We need the cross member that carries two hinged props at the back of a tracked robot. It lies between two hull walls whose inner faces are 232 mm apart. A plug is bonded into each end. Its head, 3 mm thick, fills the space to the wall, and its shank is 17 mm long and will be turned to suit your bore. Each plug takes an M8 screw on the axis and two 4 mm dowels, 8.5 mm either side of it.

Measured from the middle, the props clamp on at 105 mm to each side, with split bores of 30 mm, 10 mm wide. A mast bracket with a 30.3 mm bore, 37 mm wide, slips over at 78 mm on one side.

Worst load: half the loaded robot's weight, 350 N, on one prop's roller, 110 mm from your axis. It works outdoors in mud. 40 a year.

The clamps fix the outside at 30 mm, and the walls less two plug heads leave 226 mm of length. What remains to choose is the wall.

The prop twists the member with 350 N x 0.11 m = 38.5 N m. A tube of 30 x 3 mm in 6061-T6 sees 12 MPa from that, so strength does not decide. The plug does. In a 24 mm bore its dowel holes, which reach 10.5 mm from the axis, keep about 1.4 mm of metal outside them; a thicker wall would eat into that. The bond also has enough area: if one end takes all the torque, it carries about 2.5 MPa in shear over 17 mm.

Drawn tube already has the diameter that the clamps need, so the piece is only sawn to length. It has no cross holes, and the props can be set at any angle in their range.

CAD program (build123d, mm):

```python
"""Cross tube."""

from build123d import *

def both(half, middle=0):
    return middle - half, middle + half


HULL_HALF = 126
WALL = 10
INSIDE_HALF = HULL_HALF - WALL
TUBE_D = 30
TUBE_WALL = 3


def disc(d, *centres):
    with BuildSketch(mode=Mode.PRIVATE) as sketch:
        with Locations(*(centres or [(0, 0)])):
            Circle(d / 2)
    return sketch.sketch


def pad(sketch, axis, span, mode=Mode.ADD):
    """Extrudes a sketch, drawn in (y, z), (x, z) or (x, y), over a span of the third axis."""
    low, high = sorted(span)
    plane = {"x": Plane.YZ.offset(low), "y": Plane.XZ.offset(-high), "z": Plane.XY.offset(low)}[axis]
    extrude(plane * sketch, amount=high - low, dir=plane.z_dir, mode=mode)


with BuildPart() as tube:
    pad(disc(TUBE_D) - disc(TUBE_D - 2 * TUBE_WALL), "z", both(INSIDE_HALF - 3))

result = tube.part
```
